A vacuum pump's exhaust cooler has three upright tubes between two of these blocks, one turned end for end. One takes the pipe from the pump, the other the customer's exhaust pipe. Datum: the port's centre on the end face, y into the block, z toward the tubes, x toward the pump's wall.

- Port: G1 1/2 male pipes. The pump's has a 2.5 mm O-ring on a 44.5 mm neck.
- Tubes: copper, 22 mm outside, 20 mm inside, at y 38, 68 and 98. They end at z 26.4 and need 0.4 mm to grow. O-rings 21 × 2.5 seal them.
- Wall: flat at x 28, with M8 threads at (y, z) = (18, 31), (118, 31) and (118, −17).
- A fitter's wrench puts up to 100 N m on the port.
- The customer's port passes a notch from z −29 to 39, reaching 57 mm out from the wall.
- Air: 170 °C, 20 kPa above atmosphere.
- 4,000 a year.

One block has to join a pipe to three tubes and stand up to a wrench. It is sawn from an extruded aluminium bar of 56 × 66 mm, which passes the notch, and then milled. As the port and tube pattern suit both ends of the cooler, one part serves twice.

A 45.25 mm gallery runs 109 mm deep from the port and meets all three tubes. The port is tapped 24 mm deep. Its 48.5 mm seat squeezes the pipe's O-ring to 2 mm.

Each tube sits in a 22.2 mm socket whose floor is at z 26, which leaves the 0.4 mm for growth. A 26 mm groove squeezes the tube's O-ring by 20%, so the tube seals while it slides.

Three 9 mm holes go right through the block for M8 screws. If the wrench tips the block about its edge at z 38, the single screw at z −17 takes at most 100/0.055 = 1.8 kN, which an M8 holds easily if its head sits flat. The 13 mm head reaches z −23.5, so the bevel along the block's outer edge is only 3 mm: it starts at z −25, clear of the head, and the bar passes the notch. A 10 mm bevel would start at z −18 and take about 44% of the head's seat, and tightening would bend the screw.

The part in build123d (millimetres):

```python
"""Header."""

from math import radians, tan
from build123d import *

G1, G1_5, VALVE_THREAD = 33.25, 47.8, 52  # major diameters of ISO 228 G1 and G1 1/2, and of M52 x 1.5
CORE = {4: 3.3, 5: 4.2, 6: 5, 8: 6.8, 12: 10.2, VALVE_THREAD: 50.4, G1: 30.75, G1_5: 45.25}
CLEAR = {5: 5.5, 6: 6.6, 8: 9}
GLAND_W = 4.5
GLAND_OUT = 48.5
GLAND_MOUTH = 50
DRAFT = 1
TUBE_D, TUBE_WALL, TUBE_PITCH, TUBE_SEAT, TUBE_RING = 22, 1, 30, 26, 32  # seat and ring: from the gallery's axis
TUBE_GROOVE = (26, 3.5)
HEADER_L, HEADER_MID, HEADER_W, HEADER_TOP, GALLERY_L, HEADER_TAP = 126, 68, 56, 38, 109, 24
HEADER_HOLES = [(18, 31), (118, 31), (118, -17)]  # three M8 through the block bear a pipe fitter's wrench


def slope(length, angle=DRAFT):
    return length * tan(radians(angle))


def facing(way, x=0, y=0, z=0):
    """A frame whose z looks to the front, back, left, right, up or down."""
    x_dir, z_dir = {"front": ((1, 0, 0), (0, -1, 0)), "back": ((1, 0, 0), (0, 1, 0)), "left": ((0, -1, 0), (-1, 0, 0)),
                    "right": ((0, 1, 0), (1, 0, 0)), "up": ((1, 0, 0), (0, 0, 1)), "down": ((1, 0, 0), (0, 0, -1))}[way]
    return Plane((x, y, z), x_dir, z_dir).location


def on(frame, points, z=0):
    return [frame * Pos(x, y, z) for x, y in points]


def turned(*points):
    with BuildPart() as solid:
        with BuildSketch(Plane.XZ):
            Polygon(*points, align=None)
        revolve(axis=Axis.Z)
    return solid.part


def tube(inside, outside, z0, z1):
    return turned((inside / 2, z0), (outside / 2, z0), (outside / 2, z1), (inside / 2, z1))


def put(solid, places, mode=Mode.ADD):
    add([place * solid for place in places], mode=mode)


def cut(*solids):
    add(solids, mode=Mode.SUBTRACT)


def bore(places, d, depth):
    put(tube(0, d, -depth, 0), places, Mode.SUBTRACT)


def lead_in(places, mouth, angle=30):
    put(turned((0, 0), (mouth / 2, 0), (mouth / 2 - slope(4, angle), -4), (0, -4)), places, Mode.SUBTRACT)


def sealed_port(place, drilled, tapped):
    """ISO 228 G1 1/2, with a seat for an O-ring."""
    for d, depth in ((CORE[G1_5], drilled), (G1_5, tapped), (GLAND_OUT, GLAND_W)):
        cut(place * tube(0, d, -depth, 1))
    lead_in([place * Pos(Z=1)], GLAND_MOUTH + slope(2, 30))


HERE = Location()
TUBES = [(0, HEADER_MID + i * TUBE_PITCH) for i in (-1, 0, 1)]


def header_section():
    half = HEADER_W / 2
    return [(-half, 3 - half), (3 - half, -half), (half, -half), (half, HEADER_TOP), (-half, HEADER_TOP)]  # the bevel stays clear of the lowest screw's head


with BuildPart() as header:
    with BuildSketch(Plane.XZ):
        Polygon(*header_section(), align=None)
    extrude(amount=-HEADER_L)
    sealed_port(facing("front"), GALLERY_L, HEADER_TAP)
    bore(on(HERE, TUBES, HEADER_TOP), TUBE_D - 2 * TUBE_WALL, HEADER_TOP / 2)
    bore(on(HERE, TUBES, HEADER_TOP), TUBE_D + 0.2, HEADER_TOP - TUBE_SEAT)
    bore(on(HERE, TUBES, TUBE_RING + TUBE_GROOVE[1] / 2), *TUBE_GROOVE)
    bore([facing("right", HEADER_W / 2, *place) for place in HEADER_HOLES], CLEAR[8], HEADER_W)

result = header.part
```
